Chips lying on a machine bed can creep up between a guide block's legs and the foot of its rail. A strip on each side has to close that gap along the whole block.

Measured from the block's top face (depth) and centreline (out):

- Carrier: a rigid glass-filled PBT strip 72 mm long, with a flat bed at depth 24.7 from 12.0 to 14.8 out. Inward of the bed its surface lies at depth 24.0 or less.
- Block wall: 15.5 out, behind the carrier. The floor beside it slopes by 15 degrees, from depth 23.84 at 14.8 out to 24.03 at 15.5 out.
- End caps: over the last 11 mm at each end a hook holds the carrier. It reaches depth 24.2 and ends 10.3 out.
- Rail foot: a 45 degree face, 8.8 out at depth 24.7 and 9.4 out at depth 25.3.
- End seals close the block 72.5 mm apart; no gap may remain there.
- The bed's shoulder is at depth 26.5 and must be cleared.
- Drag: all of a block's seals together may cost 5 N.
- Oil mist, chips, 10 to 50 °C; 200,000 a year.

The strip must be soft at the rail and firmly held along 72 mm. I mould TPU straight onto the PBT carrier, to which it bonds, so there is no separate fastening and no seam for chips.

The sealing part is a flat lip 0.6 mm thick, from depth 24.7 to 25.3. That leaves 1.2 mm to the bed's shoulder. It stands out about 3 mm from the carrier's bed, long and thin enough to bend easily. Its edge is moulded 9.05 mm from the centreline, which is 0.25 mm into the rail's sloping foot. The rail bends it up by about 0.4 mm, for which the caps' hooks leave 0.5 mm, and I estimate a pressure of about 2 N, to be confirmed by measuring the drag.

Behind the carrier the strip fills the 0.7 mm up to the block's wall. It is 72.5 mm long, a little longer than the carrier, and so meets both end seals. A slide in the mould forms the free room behind the lip.

The model, in OpenSCAD:

```openscad
// Bottom seal. Moulded onto the carrier, from end seal to end seal; the rail's foot bends its lip.
// z is the depth under the block's top, so the model lies upside down.

$fn = 96;

HEIGHT = 30;  // block's top to rail's foot
RAIL_W = 20;
WAIST_W = 13.2;
FOOT_H = 4.1;
SLOPE = (RAIL_W - WAIST_W) / 2;  // 45 degrees from the waist to the head and to the foot
WAIST_Z = HEIGHT - FOOT_H - SLOPE;
LOOP_TILT = 15;
BODY_L = 50.5;
WALL_Y = 9.8;
REBATE_Y = 15.5;
REBATE_Z = 22.5;
CAP_L = 11;
CAP_ZS = [0.6, 25.3];
BED_YS = [12, 14.8];
STRIP_T = 0.6;
LIP_PRESS = 0.25;
BED_Z = CAP_ZS[1] - STRIP_T;
STRIP_LIP_Y = WAIST_W / 2 + CAP_ZS[1] - WAIST_Z - LIP_PRESS / cos(45);

// The floor of the block's rebate in which the carrier lies; it slopes by LOOP_TILT.
function rebate_z(y) = REBATE_Z + (y - WALL_Y) * tan(LOOP_TILT);

module seal() {
    under = CAP_ZS[1];
    bed1 = BED_YS[1];
    rotate([90, 0, 90])
        linear_extrude(height = BODY_L + 2 * CAP_L, center = true)
            polygon([
                [STRIP_LIP_Y, under],
                [STRIP_LIP_Y, BED_Z],
                [bed1, BED_Z],
                [bed1, rebate_z(bed1)],
                [REBATE_Y, rebate_z(REBATE_Y)],
                [REBATE_Y, under]
            ]);
}

seal();
```
